A joint shaft leaves its housing through this cover, which keeps grease in and the near bearing in place.

- Datum is the joint's pin, on the shaft's axis. The housing's face is at 50 mm, with a 68 mm bore.
- The bearing's outer ring begins at 59.5 mm and must be held there. Its cage needs a clear diameter of 64 mm.
- The shaft is 48 mm in diameter and turns to and fro. A 48 × 62 × 8 lip seal runs on it.
- Old grease leaves under the seal's lip; greasing pressure must not push the seal out.
- Four M6 threads lie on an 82 mm circle.
- The bearing pushes outward with up to 14.4 kN.
- The leg's fork swings close by: nothing may stand more than 8 mm proud of the housing's face.
- The hall is dusty. Make 180 a year.

The cap is both a seal carrier and a thrust stop. I turn it from C45 and blacken it; the spigot, seal seat and bearing stop share one axis.

The spigot is 67.95 mm in diameter and reaches 9.5 mm into the bore, onto the outer ring. Its end is bored to 64 mm for the cage. That leaves π/4 × (66.95² − 64²) = 303 mm² inside the chamfer, so 14.4 kN gives 47 MPa.

The seal goes in from the bearing side, against a 2 mm lip with a 49 mm opening. Grease pressure therefore pushes it against metal.

The flange is 100 mm across and 6 mm thick. Each M6 takes 3.6 kN, or 179 MPa. The screws are countersunk: a cap head would stand 12 mm off the housing, above the 8 allowed.

CAD program (FreeCAD, mm):

```python
"""Lower through cap. z = 0 is the housing's face, 50 mm from the pin, and z points toward the pin."""

import math
import FreeCAD as App
import Part
from FreeCAD import Vector

SLIP = 0.05
LEAD_IN = 0.5

# M6 countersunk screw
screw = 6
clear = 6.6
sunk = 13.44

# taper roller bearing 32008: outer diameter, width in all and of the cup
od = 68
t = 19
cup = 14.5

NEAR_FACE, CAP_T = 50, 6
NEAR_CONE, SEAL_LIP = 55, 2

cap_d = 100
cap_pcd = 82
cage = 64  # bore that clears the bearing's cage
seal = (48, 62, 8)


def circle_of(pcd, angles):
    return [(pcd / 2 * math.cos(math.radians(a)), pcd / 2 * math.sin(math.radians(a))) for a in angles]


def bevelled(*corners):
    """An outline (r, z) in which a corner (r, z, c) is chamfered by c."""
    out = []
    for k, (r, z, *c) in enumerate(corners):
        if not c:
            out.append((r, z))
            continue
        for r2, z2, *_ in (corners[k - 1], corners[(k + 1) % len(corners)]):
            f = c[0] / math.hypot(r2 - r, z2 - z)
            out.append((r + (r2 - r) * f, z + (z2 - z) * f))
    return out


def half_section(outline):
    points = [Vector(r, 0, z) for r, z in outline]
    return Part.Face(Part.makePolygon(points + points[:1]))


def countersunk(x, y, top, depth):
    rim = sunk / 2 + 0.1
    sink = rim - screw / 2
    return [Part.makeCylinder(clear / 2, depth, Vector(x, y, top - depth)),
            Part.makeCone(screw / 2, rim, sink, Vector(x, y, top - sink))]


def through_cap_outline():
    """The caps have their flange on z = 0 and their spigot below."""
    lip, seal_top, back = seal[0] / 2 + 0.5, CAP_T - SEAL_LIP, NEAR_FACE - NEAR_CONE + 1
    spigot, end = (od - SLIP) / 2, NEAR_FACE - NEAR_CONE - t + cup
    return bevelled((cage / 2, end), (spigot, end, LEAD_IN), (spigot, 0), (cap_d / 2, 0, LEAD_IN), (cap_d / 2, CAP_T, LEAD_IN), (lip, CAP_T), (lip, seal_top),
                    (seal[1] / 2, seal_top), (seal[1] / 2, back, LEAD_IN), (cage / 2, back))


outline = through_cap_outline()
thickness = CAP_T
holes = circle_of(cap_pcd, (45, 135, 225, 315))

cap = half_section(outline).revolve(Vector(0, 0, 0), Vector(0, 0, 1), 360)
for x, y in holes:
    for tool in countersunk(x, y, thickness, thickness):
        cap = cap.cut(tool)

result = cap.removeSplitter()
Part.show(result)
```
